Eight battery cells of 1.98 kg stand side by side with their poles toward a screwed lid. They are strapped as a row, and only the row's ends are bolted down. Something between lid and cells must keep the middle ones from creeping toward the lid.
- The row is 407 mm long. Measured inward from its outer long side, a plastic plate lies on the cells from 2 mm on. Its windows round the poles begin at 12.5 mm, live metal at 16.5 mm.
- From that plate to the film inside the lid are 22.5 mm.
- The housing's opening ends 7 mm beyond the row's outer side.
- If the module is laid on its lid, the row presses with 8 × 1.98 × 9.81 = 155 N.
- Hard foam also packs the row's long sides. Outside, it stands between the housing and a 19 mm strap, whose middle lies 26.5 mm below the cells' tops. Inside, it stands against the second row, with its middle 61.5 mm below them.
- It must insulate, and come in place with the lid.
- Two rows a module: 80,000 a year.

The plate has a firm border outside the pole windows, so this is a long narrow strip along the row's outer shoulder. It is hard foam, which insulates and gives a little, and it is stuck to the film in the lid.

At 23 mm high it is 0.5 mm more than the gap, so the closing lid squeezes it onto the row. It is cut on a steel-rule die from 12 mm sheet and stands on edge; the die, not the sheet's thickness, thus sets the height that matters.

With 12 mm of width it ends 0.5 mm short of the windows and 4.5 mm short of live metal. Its length of 400 mm reaches all eight cells. About 10 mm of its width bears on the plate, so the row's weight gives only 155 / (400 × 10) = 0.04 MPa.

The strip bears 73 mm outside the cells' middle, so alone it would let their inner sides tip toward the lid. The foam on the row's long sides holds them against that. A cell's moment is 1.98 × 9.81 × 73 = 1,420 N mm, and the two foams work 61.5 - 26.5 = 35 mm apart, so each takes about 40 N a cell. Under the strap that is 40 / (50 × 19) = 0.04 MPa.

The part in build123d (millimetres):

```python
"""Shoulder strip."""

from build123d import *

DEPTH = 170
REAR = DEPTH / 2
GASKET_T = 1.5
RIM_Y = REAR - 4.5
LID_Y = RIM_Y + GASKET_T
FILM = 0.5  # insulating liners
CELL_H = 116
TRAY_Y = -60
CELL_TOP = TRAY_Y + FILM + CELL_H
PACKER_L = 400
SHOULDER_W, SHOULDER_SQUEEZE = 12, 0.5  # the lid presses a strip on the outer shoulders of each row
CARRIER_T = 2.5
length = PACKER_L
width = LID_Y - FILM - CELL_TOP - CARRIER_T + SHOULDER_SQUEEZE
t = SHOULDER_W
r = 1
holes = ()

with BuildPart() as blank:
    with BuildSketch():
        RectangleRounded(length, width, r)
        for x, y, d in holes:
            with Locations((x, y)):
                Circle(d / 2, mode=Mode.SUBTRACT)
    extrude(amount=t)

result = blank.part
```
